Design the post in which a stacker's steering tiller turns. Heights are from the table that it stands on.

The table has four M8 threads on a 112 circle and a 36 hole in the middle. A 25 mm spindle comes down through two 6205 bearings, 25 × 52 × 15. The upper one's top face must lie at 106, and a flange of 82 diameter on the spindle turns at 107.5. A pin of 8 diameter hangs from that flange, 34.5 from the axis, and reaches down to 100. The tiller must stop at 90° either way.

A plastic cover with an 86 wide slot slides past the post, from about 40 up to 64 above the table. A worker may pull with 500 N at 601 above the table. The truck works indoors. One each, 100 trucks a year.

The bearings should sit as far apart as the height allows. One rests on a shoulder 8 above the table and the other ends flush with the top, so their centres are 83 apart. The 500 N pull then loads the upper one with 500 × 585.5 / 83 = 3.5 kN.

Both sit in a single straight 52 bore, turned in one cut from S235 hollow bar so that they line up. A chamfer at its mouth leads them in from above.

The body is 85 across and passes the cover's slot with 0.5 a side. That leaves a 16.5 wall, enough for a milled groove in the rim, 8.4 wide and 7 deep. The groove runs through 180°, and its ends stop the pin. A 132 foot, 10 thick, takes the four M8 screws below the cover.

The model, in CadQuery:

```python
"""Pedestal. Two 6205 bearings go in from above, with a sleeve between them. The ends of the groove in its rim stop the tiller."""

import math
import cadquery as cq

CLEAR = {3: 3.4, 4: 4.5, 5: 5.5, 6: 6.6, 8: 9, 10: 11, 12: 13.5, 16: 17.5}
HOOD_T = 3.0
POCKET_Z = 892
TABLE_TOP = POCKET_Z - HOOD_T
PEDESTAL_D = 85
PEDESTAL_TOP = 995
PEDESTAL_PCD = 112


def polar(r, angle):
    return r * math.cos(math.radians(angle)), r * math.sin(math.radians(angle))


SWIVEL = 90
STOP_R = 34.5
STOP_GROOVE = (8.4, 7)
PEDESTAL_L, FOOT_D = PEDESTAL_TOP - TABLE_TOP, 132

r, seat = PEDESTAL_D / 2, 26 - 0.005
part = (
    cq.Workplane("XZ")
    .polyline([
        (23, 0), (FOOT_D / 2, 0), (FOOT_D / 2, 9), (FOOT_D / 2 - 1, 10), (r, 10),
        (r, PEDESTAL_L - 1), (r - 1, PEDESTAL_L), (seat + 0.8, PEDESTAL_L),
        (seat, PEDESTAL_L - 0.8), (seat, 8), (23, 8),
    ])
    .close()
    .revolve(360, (0, 0, 0), (0, 1, 0))
)

bolt_holes = (
    cq.Workplane("XY")
    .polarArray(PEDESTAL_PCD / 2, 0, 360, 4)
    .circle(CLEAR[8] / 2)
    .extrude(10)
)

inner, outer = STOP_R - STOP_GROOVE[0] / 2, STOP_R + STOP_GROOVE[0] / 2
groove = (
    cq.Workplane("XY", origin=(0, 0, PEDESTAL_L))
    .moveTo(*polar(outer, -SWIVEL))
    .threePointArc((outer, 0), polar(outer, SWIVEL))
    .tangentArcPoint(polar(inner, SWIVEL), relative=False)
    .threePointArc((inner, 0), polar(inner, -SWIVEL))
    .tangentArcPoint(polar(outer, -SWIVEL), relative=False)
    .close()
    .extrude(-STOP_GROOVE[1])
)

result = part.cut(bolt_holes).cut(groove)
```
